Four electrolytic capacitors store the energy for a motor drive, and they need something that keeps them together and fixes them in the housing. Each is 16.5 mm across over its sleeve, 45 mm long, weighs 13 g and has two lugs on one end: 0.8 mm thick, 7.5 mm apart, 5 mm long. The lugs are wired together by hand on the far side and stand at up to 380 V.

Measure from the middle of the group. Two M3 screw bosses stand 21.5 mm to left and right; their faces are level with the cans' lug end and look the same way as the lugs. The floor of another compartment is 18.5 mm above; from 16.4 mm outward, rails under it come down to 13.9 mm at 12 mm from the lug end; they taper, and at the lug end itself they start at 16.7 mm and come down to 14.2 mm. Below, a floor begins 13.5 mm from the lug end, 18.3 mm under the middle, and rises to 17.3 mm at the cans' other ends. The side walls are 26 mm away. The machine vibrates, and the cans get warm. Their other ends carry the vents and must stay free. 5,000 a year.

Height is tight: two 16.5 mm cans above each other leave little of the 37 mm. I set them at 16.8 mm pitch, only 0.3 mm apart, and put no wall between them. One wall, 1.4 mm thick at the floor and 1.1 mm at the rim, runs round all four, and the whole is about 36.4 mm high. The wall follows the outer cans, so its round corners clear the rails.

The wall surrounds the lug end over 12 mm, which leaves the vents free. Each can stands in a 16.7 mm seat on a 2 mm floor, with room for a bedding of silicone against vibration. The lugs pass through 1.4 mm holes and stand out 3 mm for soldering.

Two ears, as thick as the floor, reach out to the M3 screws. Voltage and warmth ask for flame-retardant, glass-filled nylon, PA6-GF30 V0. It is injection moulded, parted at the floor, with 0.6° of draft inside the walls and on their outer flats, and 1° on their outer rounds.

The part in build123d (millimetres):

```python
"""Capacitor holder. A floor with holes for the lugs, and one wall round all four cans.

The middle of the group is at x = 0, y = 51.5, and +Y is up. The lugs come out through z = 0; the cans stand toward +Z.
"""

import math
from build123d import *

CLEAR = {2: 2.4, 2.5: 2.9, 3: 3.4, 4: 4.5}  # clearance holes
CAN_D = 16.5
CAN_PITCH = 16.8
CAN_Y = 51.5
CAN_PLAY = 0.2
CANS = [(sx * CAN_PITCH / 2, CAN_Y + sy * CAN_PITCH / 2) for sy in (-1, 1) for sx in (-1, 1)]
CAN_LUGS = 7.5
CAN_LUG_D = 0.8
HOLDER_T = 2
HOLDER_L = 12
HOLDER_WALL = 1.2
HOLDER_CUSP = 4
BOARD_BOSS_D = 7
CONTROL_HOLE_X, CONTROL_HOLE_Y = 21.5, -9.5


def tan(degrees):
    return math.tan(math.radians(degrees))


def station(z):
    return Plane.XY.offset(z)


HOLDER_SCREWS, CONTROL_BOSSES = ([(x, y) for x in (-CONTROL_HOLE_X, CONTROL_HOLE_X)] for y in (CAN_Y, CONTROL_HOLE_Y))

bore, square, lean = (CAN_D + CAN_PLAY) / 2, CAN_PITCH + 2 * HOLDER_CUSP, HOLDER_L * tan(0.6)
upward = (Align.CENTER, Align.CENTER, Align.MIN)
with BuildPart() as holder:
    with Locations(*CANS):
        Cone(bore + HOLDER_WALL + 2 * lean, bore + HOLDER_WALL, HOLDER_T + HOLDER_L, align=upward)
    with BuildSketch():
        with Locations((0, CAN_Y)):
            Rectangle(square + 2 * HOLDER_WALL + 2 * lean, square + 2 * HOLDER_WALL + 2 * lean)
    extrude(amount=HOLDER_T + HOLDER_L, taper=0.6)
    with BuildSketch():
        with Locations((0, CAN_Y)):
            SlotCenterToCenter(2 * CONTROL_HOLE_X, BOARD_BOSS_D)
    extrude(amount=HOLDER_T)
    with Locations(*[(x, y, HOLDER_T) for x, y in CANS]):
        Cone(bore, bore + lean, HOLDER_L, align=upward, mode=Mode.SUBTRACT)
    with BuildSketch(station(HOLDER_T + HOLDER_L)):
        with Locations((0, CAN_Y)):
            Rectangle(square, square)
    extrude(amount=-HOLDER_L, taper=0.6, mode=Mode.SUBTRACT)
    with BuildSketch():
        with Locations(*HOLDER_SCREWS):
            Circle(CLEAR[3] / 2)
        with Locations(*CANS):
            with GridLocations(CAN_LUGS, 0, 2, 1):
                Circle(CAN_LUG_D / 2 + 0.3)
    extrude(amount=HOLDER_T, mode=Mode.SUBTRACT)

result = holder.part
```
